- Job: take a motor's torque and drive a bronze wheel at 15:1. Datum: y along the worm, y = 0 under the wheel's axis, motor at +y.
- Wheel: 30 teeth, axial module 3.15, right-handed, axis 63 mm away; its tips come within 11.85 mm of the worm's axis.
- It is fitted from the motor side with the wheel already in place, through a tunnel 39 mm across.
- Bearings: 35 x 62 x 14 at y = 50 to 64, fixed both ways; 20 x 52 x 15 at y = −60 to −45.
- Lip seal for 35 mm at y = 70 to 77.
- Motor: face at y = 95, shaft 19 x 40 reaching y = 55, key 6 wide with its top 12 mm from the axis.
- Load: 9.8 Nm at the motor end, 2.5 kN of thrust either way, 1,400 rpm in oil.
- No thread grinder in the shop.
- 20,000 a year.

Two starts against 30 teeth give 15:1. The thread has a 30 mm mean diameter and a lead of 19.8 mm, so a lead angle of 11.9°.

The flanks must be hard and smooth without a thread grinder. I make them straight in the axial section, so that a lathe tool can finish them, then case harden the 16MnCr5 and polish. Journals and bore are ground.

- The far end is no thicker than 22 mm, against 23.7 mm between the wheel's tips and their mirror line, so the worm screws into mesh.
- Its bearing shoulder is therefore only 1 mm high; I leave 2 mm for a support washer behind the bearing.
- The motor end is a 35 mm journal with a blind 19 mm bore, which needs no coupling and lets no oil out. At the circlip groove 3.8 mm of steel remains outside the keyway.
- A 39 mm shoulder takes thrust one way, the circlip the other.
- A relief at the bore's floor gives the keyway tool its run-out.

CAD program (CadQuery, mm):

```python
"""Worm."""

from math import pi, radians, tan
import cadquery as cq


class Size:
    def __init__(self, d, D, w):
        self.d, self.D, self.w = d, D, w


MODULE = 3.15
STARTS = 2
FLANK = 20
WORM_MEAN_R = 15
AXIAL_PITCH = pi * MODULE
LEAD, WORM_TIP_R, WORM_ROOT_R = STARTS * AXIAL_PITCH, WORM_MEAN_R + MODULE, WORM_MEAN_R - 1.2 * MODULE
GAP_R = WORM_MEAN_R + 1.3 * MODULE
THREAD_HALF = 24
NECK_R = 11
B6007 = Size(35, 62, 14)
B6304 = Size(20, 52, 15)
SUPPORT_RING = Size(20, 28, 2)
K5, F7 = 0.01, 0.03  # bearing journals are this much over, and bores for the motor that much; all outer rings slide in H7 seats
CENTRE_HOLE = (1.73, 3)  # radius and depth, 60 degrees
FAR_BEARING_Y = -60
INPUT_BEARING_Y = 50
WORM_END, WORM_MOUTH, WORM_BORE_END = -63.5, 92, 52
SHAFT_D = 19
SHAFT_L = 40
MOTOR_KEY = 6
MOTOR_KEY_TO = 12.3
BOTH = (-1, 1)


def groove(root, start, width):
    return cq.Workplane("XZ", origin=(0, start, 0)).circle(root + 4).circle(root).extrude(-width)


FAR_CLIP = (19 / 2, FAR_BEARING_Y - 1.3, 1.3)  # DIN 471
INPUT_CLIP = (33 / 2, INPUT_BEARING_Y + B6007.w, 1.6)
WORM_RELIEF = (MOTOR_KEY_TO + 0.7, WORM_BORE_END, 4.15)
FAR_R, INPUT_JOURNAL_R, WORM_BORE_R = (B6304.d + K5) / 2, (B6007.d + K5) / 2, (SHAFT_D + F7) / 2
FAR_SHOULDER = FAR_BEARING_Y + B6304.w + SUPPORT_RING.w
WORM_CONTOUR = [(FAR_R - 0.5, WORM_END), (FAR_R, WORM_END + 0.5), (FAR_R, FAR_SHOULDER), (NECK_R, FAR_SHOULDER),
                (NECK_R, -THREAD_HALF - 4), (WORM_TIP_R, 3.5 - THREAD_HALF), (WORM_TIP_R, THREAD_HALF - 3.5), (NECK_R, THREAD_HALF + 4),
                (NECK_R, 37), (19.5, 47), (19.5, INPUT_BEARING_Y), (INPUT_JOURNAL_R, INPUT_BEARING_Y),
                (INPUT_JOURNAL_R, WORM_MOUTH - 2), (INPUT_JOURNAL_R - 0.7, WORM_MOUTH)]


def thread_half(radius):
    """Half the axial thickness of the worm's thread."""
    return AXIAL_PITCH / 4 + (WORM_MEAN_R - radius) * tan(radians(FLANK))


# The flanks are finish turned, hardened and polished to Ra 0.4, in place of thread grinding
helix = cq.Wire.makeHelix(LEAD, LEAD, WORM_ROOT_R).rotate(cq.Vector(0, 0, 0), cq.Vector(1, 0, 0), -90)
turn = (
    cq.Workplane("XY")
    .polyline([(r, s * (AXIAL_PITCH / 2 - thread_half(r))) for s in BOTH for r in (WORM_ROOT_R, GAP_R)[::s]])
    .close()
    .sweep(helix, isFrenet=True)
)
turns = cq.Workplane("XY").newObject(
    [turn.val().moved(cq.Location((0, (k - 1.5) * LEAD, 0), (0, 360 * start / STARTS, 0)))
     for start in range(STARTS) for k in range(3)]
)

worm = (
    cq.Workplane("XY")
    .polyline([(0, WORM_END + CENTRE_HOLE[1]), (CENTRE_HOLE[0], WORM_END), *WORM_CONTOUR, (WORM_BORE_R + 0.5, WORM_MOUTH),
               (WORM_BORE_R, WORM_MOUTH - 0.5), (WORM_BORE_R, WORM_BORE_END), (0, WORM_BORE_END)])
    .close()
    .revolve(360, (0, 0, 0), (0, 1, 0))
    .cut(turns)
    .cut(groove(*FAR_CLIP))
    .cut(groove(*INPUT_CLIP))
)

relief_r, relief_start, relief_width = WORM_RELIEF
worm = worm.cut(cq.Workplane("XZ", origin=(0, relief_start, 0)).circle(relief_r).extrude(-relief_width))

keyway = cq.Workplane("XY", origin=(0, WORM_BORE_END + 1, 0)).box(
    MOTOR_KEY, SHAFT_L, MOTOR_KEY_TO, centered=(True, False, False)
)
result = worm.cut(keyway)
```
